- Purpose: carries a small camera on a tilting servo and turns with the servo's case.
- Datum: tilt axis; x right along it, y up, z forward to the camera.
- Camera: 28 x 28, 9 thick at the edge, 20 g, centred near x 1.6, y 11.7. Its back is at most 10 in front of the axis. It is pushed in with up to 15 N and freed by a finger. Its thin lead leaves at the lower right.
- Servo case: x −9.3 to 13.2, y −6 to 17, z ±6.1. Right faces of its tabs at x −4, holes at y −8.5 and 19.5, z 0.
- Stock hardware: M2 x 12 bolts from the left, M2 nuts, brass spacers 4 x 2 against the tabs.
- Pivot pin: 4.5 across, x 17 to 19.45.
- Yoke arms: x 14.5 to 16.5 on both sides, ends of 5 mm radius round the axis. Below the axis, stay between them.
- Pan servo: between the arms, x ±6.1. With the plate upright, its front is 11 behind the axis and its top 3.3 below; the yoke's deck is 15.8 below at the middle and 13.5 at the arms. A lead keeper on the deck, x 6.4 to 14.5, stands 8.3 to 9.9 behind the axis and reaches up to 12.8 below it. Clear all three over the whole travel.
- Travel: 70° back, 80° forward. Stay within 34 of the axis.
- Torque: 0.18 N·m. Dry use; 100,000 a year.

A camera that snaps in needs a springy material, so the plate is PA6, 1.6 mm thick. Each clip reaches 0.9 mm over the camera and opens 1.15 mm to let it pass. The push this takes must be measured on samples.

The mould opens square to the face. Windows of 3.5 x 16.2 mm beside the clips let its steel form the hooks from behind.

The face lies 9 mm from the axis, which leaves 1.3 mm between servo and plate. Two lugs reach back to the tab holes. At 0.18 N·m each carries 180 / 28 = 6.4 N. Ribs on the lugs hold the spacers and nuts by a 0.08 mm press, so only a screwdriver is needed. One slide forms the spacer seats and the ear's bore, another the nut seats.

The ear is 2 mm thick, with a 4.75 mm bore for the pin. Below the axis the plate narrows to 24.5 mm to pass between the arms. A notch with two prongs there holds the camera's lead.

The part in CadQuery (millimetres):

```python
"""Tilt plate."""

from math import radians, tan
import cadquery as cq

DRAFT = 1
FINE_DRAFT = 0.6  # lugs, ear, ribs, windows and the clips' outer faces
SHUT_DRAFT = 3  # where the mould shuts steel on steel
EDGE_R, ROOT_R = 0.4, 0.5
LEAD_IN = 0.3
SERVO_H = 29
SERVO_MID = 5.5  # from the shaft to the middle of the case
TAB_Z = 17.2
TAB_PITCH = 28
HORN_T = 1.5
HORN_SEAT = 2.2
M2_CLEAR = 2.2
M2_NUT = (4, 1.6)
SPACER_D, SPACER_L = 4, 2
ARM_X = 16.5
PIN_D = 4.5
PIN_PLAY = 0.25
THRUST_T = 0.5
PLATE_BACK, PLATE_T = 7.4, 1.6
PLATE_MID, PLATE_W, PLATE_R = 1.6, 34.5, 8
PLATE_FOOT, PLATE_STEP, PLATE_TOP = -9, 0.5, 29
TONGUE_X, TONGUE_R = (-11, 13.5), 1
CAMERA, CAMERA_T = 28, 9  # standard 28 x 28 camera module and its edge; a bare board is padded to that thickness
CLIP_PLAY, CLIP_T, CLIP_W, CLIP_H, CLIP_Y, CLIP_FOOT = 0.3, 1.2, 14.5, 12, 11.7, 1.2
CLIP_GRIP = 0.25
HOOK, HOOK_RAKE, HOOK_PLAY, HOOK_TIP = 0.9, 15, 0.3, 0.8  # over the camera; the underside's slope and its height above the camera
SLOT_W, SLOT_L = 3.5, 16.2
RIDGE_T = 1.3
TOP_RIDGE, LOW_RIDGE = (PLATE_MID, 27.2, 14.5, 2.5), (-1.6, -4, 7, 3)  # x, y, length, height
NOTCH_X, NOTCH_W, NOTCH_END = 9.3, 4.2, -5.8
PRONG_T, PRONG_W, PRONG_Y, PRONG_GAP = 1.4, 1.6, -7.2, 2
PRONG_KNEE, PRONG_THROAT, PRONG_H = 2, 3.1, 3.9
LUG_T, LUG_R, LUG_DROP, LUG_ROOT = 2, 2.2, 1.1, 26  # the centre of a lug's round end lies LUG_DROP beyond its hole
SEAT_RIB_W, SPACER_SEAT, NUT_SEAT, SEAT_PRESS = 2.6, 0.9, 1.4, 0.08
EAR_T, EAR_R, EAR_ROOT, EAR_BLEND, EAR_PLAY = 2, 4.4, 14.5, 5.5, 0.45
TILT_HORN_X = -ARM_X - HORN_T
TILT_SERVO_X = TILT_HORN_X + HORN_SEAT + SERVO_H
LUG_X = TILT_SERVO_X - TAB_Z + SPACER_L
EAR_X = ARM_X + THRUST_T + EAR_PLAY
PLATE_FACE = PLATE_BACK + PLATE_T
CLIP_X, HOOK_X, HOOK_Z = CAMERA / 2 + CLIP_PLAY, CAMERA / 2 - CLIP_GRIP - HOOK, CAMERA_T + HOOK_PLAY
TAB_HOLES = (SERVO_MID - TAB_PITCH / 2, SERVO_MID + TAB_PITCH / 2)


def lean_of(depth, angle=DRAFT):
    """How far a drafted wall leans over that depth."""
    return depth * tan(radians(angle))


def tangent_from(point, radius, side):
    """Where a line from the point touches a circle round the origin; side 1 is anticlockwise of the point."""
    p = cq.Vector(*point)
    along, across = radius**2 / p.Length, radius * (1 - (radius / p.Length) ** 2) ** 0.5
    touch = p.normalized() * along + cq.Vector(0, 0, side).cross(p.normalized()) * across
    return touch.x, touch.y


def hanger(x, thick, centre, radius, roots, drop=0):
    """A lug or ear behind the tilt plate: round at its end, drafted on both faces, and rooted between two places along the plate."""
    touches = [tangent_from((y - centre, PLATE_BACK + drop), radius, side) for y, side in zip(roots, (1, -1))]
    low, high = [(centre + u, v - drop) for u, v in touches]
    past_tip = drop + radius + 1
    at_root, at_tip = lean_of(PLATE_BACK, FINE_DRAFT), lean_of(past_tip, FINE_DRAFT)
    drafted = (
        cq.Workplane("XZ", origin=(0, PLATE_TOP, 0))
        .polyline([(x + at_tip, -past_tip), (x + thick - at_tip, -past_tip), (x + thick + at_root, PLATE_BACK), (x - at_root, PLATE_BACK)])
        .close()
        .extrude(2 * PLATE_TOP)
    )
    return (
        cq.Workplane("YZ", origin=(x - 1, 0, 0))
        .moveTo(*low)
        .lineTo(roots[0], PLATE_BACK)
        .lineTo(roots[1], PLATE_BACK)
        .lineTo(*high)
        .threePointArc((centre, -drop - radius), low)
        .close()
        .extrude(thick + 2)
        .intersect(drafted)
    )


def lug_roots():
    """Where each servo lug begins and ends along the plate."""
    flare = LUG_R + lean_of(PLATE_BACK + LUG_DROP, FINE_DRAFT)
    return (PLATE_FOOT, TAB_HOLES[0] + flare), (TAB_HOLES[1] - flare, LUG_ROOT)


def seat_rib(y, roots):
    """A rib down both faces of a lug, in which its spacer and its nut are seated"""
    outline = hanger(LUG_X - LUG_T, 3 * LUG_T, y, LUG_R, roots, LUG_DROP)
    flare = lean_of(PLATE_BACK, FINE_DRAFT)
    return (
        cq.Workplane("XY", origin=(LUG_X - SPACER_SEAT - flare, y, PLATE_BACK))
        .rect(SPACER_SEAT + LUG_T + NUT_SEAT + 2 * flare, SEAT_RIB_W + 2 * flare, centered=(False, True))
        .extrude(-2 * PLATE_BACK, taper=FINE_DRAFT)
        .intersect(outline)
    )


def spacer_seat(y):
    """The room for a spacer, which is pressed in, and the bolt's hole behind it, each with a lead-in."""
    seat_r, hole_r = (SPACER_D - SEAT_PRESS) / 2, M2_CLEAR / 2
    return (
        cq.Workplane("XY", origin=(LUG_X, y, 0))
        .polyline([(LUG_T, 0), (LUG_T, hole_r), (LEAD_IN, hole_r), (0, hole_r + LEAD_IN), (0, seat_r), (LEAD_IN - SPACER_SEAT, seat_r),
                   (-SPACER_SEAT - LEAD_IN, seat_r + 2 * LEAD_IN), (-SPACER_SEAT - LEAD_IN, 0)])
        .close()
        .revolve(360, (0, 0), (1, 0))
    )


def nut_seat(y):
    """The room for an M2 nut, which is pressed in and held by four flats, with a lead-in."""
    flats, deep = M2_NUT[0] - SEAT_PRESS, NUT_SEAT - LEAD_IN
    lead_in = (
        cq.Workplane("YZ", origin=(LUG_X + LUG_T + deep, y, 0))
        .polygon(6, flats, circumscribed=True)
        .workplane(offset=2 * LEAD_IN)
        .polygon(6, flats + 2 * lean_of(2 * LEAD_IN, 30), circumscribed=True)
        .loft(ruled=True)
    )
    return (
        cq.Workplane("YZ", origin=(LUG_X + LUG_T, y, 0))
        .polygon(6, flats, circumscribed=True)
        .extrude(deep)
        .union(lead_in)
    )


def clip_inside():
    """A clip's inner face as (x, z), from its root to the nose of its hook."""
    return [(CLIP_X, 0), (HOOK_X + HOOK, HOOK_Z), (HOOK_X, HOOK_Z + lean_of(HOOK, HOOK_RAKE))]


def prong_inside():
    """A prong's inner face as (x, z), from its root to the throat."""
    return [(NOTCH_W / 2, 0), (NOTCH_W / 2 - lean_of(PRONG_KNEE, SHUT_DRAFT), PRONG_KNEE), (PRONG_GAP / 2, PRONG_THROAT)]


def upstand(section, y, width, height, tip_r, root_r=0, draft=DRAFT):
    """A clip or prong on the plate's face: its section across the plate, with drafted ends."""
    root, tip = width / 2, width / 2 - lean_of(height, draft)
    end = [(width, -1), (width, 0), (root, 0), (tip, height)]
    blade = (
        cq.Workplane("XZ", origin=(0, y + width, PLATE_FACE))
        .polyline(section)
        .close()
        .extrude(2 * width)
        .edges("|Y and >Z")
        .fillet(tip_r)
    )
    side = (
        cq.Workplane("YZ", origin=(-PLATE_W, y, PLATE_FACE))
        .polyline([*end, *[(-u, z) for u, z in reversed(end)]])
        .close()
        .extrude(2 * PLATE_W)
    )
    if root_r:
        corners = cq.selectors.BoxSelector((-1, y - root - 1, PLATE_FACE - 0.5), (1, y + root + 1, PLATE_FACE + 0.5))
        side = side.edges(corners).fillet(root_r)
    return blade.intersect(side)


left, right = PLATE_MID - PLATE_W / 2, PLATE_MID + PLATE_W / 2
outer, ear_side = CLIP_X + CLIP_T, EAR_X + EAR_T + lean_of(PLATE_BACK, FINE_DRAFT)
# The hooks close over an edge of up to 9.3, and the leaning faces under them grip one from 6 up.
nose_z = clip_inside()[-1][1] + LEAD_IN
clip = [*reversed(clip_inside()), (outer + CLIP_FOOT, 0), (outer, CLIP_FOOT), (outer - lean_of(CLIP_H, FINE_DRAFT), CLIP_H), (outer - HOOK_TIP, CLIP_H),
        (HOOK_X + lean_of(LEAD_IN), nose_z)]
leg, tip = NOTCH_W / 2 + PRONG_T, PRONG_GAP / 2
prong = [*reversed(prong_inside()), (leg, 0), (leg - lean_of(PRONG_KNEE, SHUT_DRAFT), PRONG_KNEE + EDGE_R), (tip + PRONG_T, PRONG_H), (tip + LEAD_IN, PRONG_H)]
clips = [upstand([(PLATE_MID + s * x, z) for x, z in clip][::s], CLIP_Y, CLIP_W, CLIP_H, LEAD_IN, CLIP_FOOT) for s in (-1, 1)]
prongs = [upstand([(NOTCH_X + s * x, z) for x, z in prong][::s], PRONG_Y, PRONG_W, PRONG_H, EDGE_R) for s in (-1, 1)]
lugs = [hanger(LUG_X, LUG_T, y, LUG_R, roots, LUG_DROP) for y, roots in zip(TAB_HOLES, lug_roots())]
ribs = [seat_rib(y, roots) for y, roots in zip(TAB_HOLES, lug_roots())]
seats = [seat(y) for y in TAB_HOLES for seat in (spacer_seat, nut_seat)]
ear = hanger(EAR_X, EAR_T, 0, EAR_R, (PLATE_STEP, EAR_ROOT))

outline = (
    cq.Sketch()
    .polygon([(TONGUE_X[0], PLATE_FOOT), (TONGUE_X[1], PLATE_FOOT), (TONGUE_X[1], PLATE_STEP), (ear_side, PLATE_STEP), (ear_side, EAR_ROOT),
              (right, EAR_ROOT + EAR_BLEND), (right, PLATE_TOP), (left, PLATE_TOP), (left, PLATE_STEP), (TONGUE_X[0], PLATE_STEP),
              (TONGUE_X[0], PLATE_FOOT)])
    .vertices(">Y")
    .fillet(PLATE_R)
    .reset()
    .vertices("<Y")
    .fillet(TONGUE_R)
    .reset()
    .vertices(cq.selectors.BoxSelector((left - 1, PLATE_STEP - 1, -1), (TONGUE_X[1] + 1, PLATE_STEP + 1, 1)))
    .fillet(1.5 * EDGE_R)
    .reset()
    .vertices(cq.selectors.NearestToPointSelector((right, EAR_ROOT + EAR_BLEND, 0)))
    .fillet(PLATE_R)
    .reset()
)
plate = (
    cq.Workplane("XY", origin=(0, 0, PLATE_BACK))
    .placeSketch(outline)
    .extrude(PLATE_T, taper=DRAFT)
    .faces(">Z")
    .edges()
    .fillet(EDGE_R)
)

# Windows through which the mould forms the hooks, and the notch for the camera's lead
windows = (
    cq.Sketch()
    .push([(PLATE_MID + s * (CLIP_X - SLOT_W / 2), CLIP_Y) for s in (-1, 1)])
    .rect(SLOT_W + 2 * lean_of(PLATE_T, FINE_DRAFT), SLOT_L)
    .reset()
    .vertices()
    .fillet(ROOT_R)
    .reset()
)
plate = plate.cut(cq.Workplane("XY", origin=(0, 0, PLATE_BACK)).placeSketch(windows).extrude(PLATE_T, taper=FINE_DRAFT))
notch = cq.Workplane("XY", origin=(NOTCH_X, PLATE_FOOT - 1, PLATE_BACK)).box(
    NOTCH_W, NOTCH_END - PLATE_FOOT + 1, PLATE_T, centered=(True, False, False)
)
plate = plate.cut(notch)
for blade in clips + prongs:
    plate = plate.union(blade)

# Ridges that locate the camera
for x, y, length, height in (TOP_RIDGE, LOW_RIDGE):
    ridge = (
        cq.Workplane("XY", origin=(x, y, PLATE_FACE))
        .rect(length, RIDGE_T)
        .extrude(height, taper=DRAFT)
        .faces(">Z")
        .edges()
        .fillet(EDGE_R)
    )
    plate = plate.union(ridge)

# Servo lugs, for tab holes 28 apart, and the pivot ear, flush with the plate's edge
for lug in lugs:
    plate = plate.union(lug)
upper_root = cq.selectors.BoxSelector((LUG_X - 1, 0, PLATE_BACK - 0.1), (LUG_X + LUG_T + 1, LUG_ROOT + 1, PLATE_BACK + 0.1))
plate = plate.edges(upper_root).fillet(ROOT_R)
for part in [ear, *ribs]:
    plate = plate.union(part)
for seat in seats:
    plate = plate.cut(seat)

pin_r = (PIN_D + PIN_PLAY) / 2
plate = plate.cut(cq.Workplane("YZ", origin=(EAR_X - EAR_T / 2, 0, 0)).circle(pin_r).extrude(2 * EAR_T))
pin_lead_in = cq.Solid.makeCone(
    pin_r + 2 * LEAD_IN, pin_r - LEAD_IN, 3 * LEAD_IN, cq.Vector(EAR_X - LEAD_IN, 0, 0), cq.Vector(1, 0, 0)
)
plate = plate.cut(cq.Workplane(obj=pin_lead_in))

result = plate
```
